Design the hour hand of a quartz clock. It turns twice a day and must stay put on its tube, yet allow the owner or fitter to slip it round to agree with the minute hand.

Heights are from the shoulder on the tube:
- The tube is hollow acetal, 5.0 mm across, and rises 1.5 mm above a 5.6 mm shoulder. Its top edge has a 0.2 mm chamfer.
- The minute hand's underside passes at 2.2 mm. Keep at least 0.5 mm away.
- Two screw heads stand on the dial, their nearest edges 41.8 mm from the axis and their tops at 0.8 mm.

The minute hand reaches 63 mm, and the two must not be confused from across a room. The air is dry and the only load is the hand's own weight. 2,000 a year.

Push-on grip suits a hand that must also slip. A plain 0.5 mm sheet would hold the tube over only 0.5 mm and wobble, so I draw a collar 1 mm long below the hand. The bore is 4.95 mm, 0.05 mm tight, and grips for 1.3 mm below the chamfer. The collar's end rests on the shoulder and squares the hand.

The hand then lies between 1.0 and 1.5 mm, 0.7 mm below the minute hand. It reaches 38 mm, short of the screw heads and well short of the minute hand. A bar 6.3 mm wide reads clearly at a distance.

Round the bore such a bar leaves under 0.7 mm of metal, so a boss of 8 mm widens it to 1.5 mm.

The material is aluminium 5052-H32, which draws well and is light. A two-station die draws the collar and then blanks the hand round it, which a laser could not do. The bore is masked for painting.

The model, in CadQuery:

```python
"""Hour hand. Its underside lies on z = 0, which is 1 mm above the tube's shoulder; +z is toward the minute hand."""

import cadquery as cq

hour_d = 5
hand_tail = 13
hand_t = 0.5
hour_reach, hour_w, hour_boss = 38, 6.3, 8
collar_bore, collar_h = hour_d - 0.05, 1  # the hour hand's drawn collar is pushed on the tube as far as its shoulder

boss = cq.Workplane("XY").circle(hour_boss / 2).extrude(hand_t)
collar = cq.Workplane("XY").circle((collar_bore + hand_t) / 2).extrude(-collar_h)

hand = (
    cq.Workplane("XY")
    .center(0, (hour_reach - hand_tail) / 2)
    .rect(hour_w, hand_tail + hour_reach)
    .extrude(hand_t)
    .union(boss)
    .union(collar)
    .faces(">Z")
    .workplane(origin=(0, 0, 0))
    .hole(collar_bore)
)

result = hand
```
